A tilting clamp head runs on two bearings, one at each end of a fixed 30 mm shaft. Between the central hub and each bearing something must keep the head from wandering sideways. That is this part.

Measured along the shaft from the hub's end face, the bearing's inner ring begins at 26.4 mm. The ring is 40.7 mm outside and is locked to the shaft, so it does not turn against the hub. The part passes through a 45 mm hole in a cheek that does turn, by 90 degrees, and must not touch it. Side load: 500 N, if the operator pushes while the bar is caught. The bearing must be able to seat on its cheek without being held off. Forty a year.

Hub, shaft and inner ring all stand still together, so this can be a plain ring with no bearing surface. It is turned from S355 tube and parted off.

The length is 26.0 mm in a 26.4 mm gap. The 0.4 mm of play lets the bearing housing pull up flat on its cheek before the ring is pinched.

The outside is 38 mm. This overlaps most of the inner ring's face and keeps 3.5 mm from the turning cheek. The bore is 30.2 mm, loose enough to slide over the shaft by hand. A 0.5 mm chamfer at one end of the bore helps it on. Under 500 N the chamfered end face, 370 mm², sees 1.4 MPa, so no hardening is needed.

The part in build123d (millimetres):

```python
"""Spacer."""

from build123d import *

Z = Vector(0, 0, 1)
UP = (Align.CENTER, Align.CENTER, Align.MIN)
LEAD = 0.5
YOKE_W = 116
RING_Z = 2.4
HUB_L = 68
SPACER_D, SPACER_BORE, SPACER_PLAY = 38, 30.2, 0.4
SPACER_L = (YOKE_W - HUB_L) / 2 + RING_Z - SPACER_PLAY


def hole(at, along, d, depth, lead=0.0):
    """A plain hole from a point on a face, with a chamfered mouth."""
    with Locations(Plane(Vector(at), z_dir=along)):
        Cylinder(d / 2, depth, align=UP, mode=Mode.SUBTRACT)
        if lead:
            Cone(d / 2 + lead, d / 2, lead, align=UP, mode=Mode.SUBTRACT)


with BuildPart() as spacer:
    Cylinder(SPACER_D / 2, SPACER_L, align=UP)
    hole((0, 0, SPACER_L), -Z, SPACER_BORE, SPACER_L, LEAD)

result = spacer.part
```
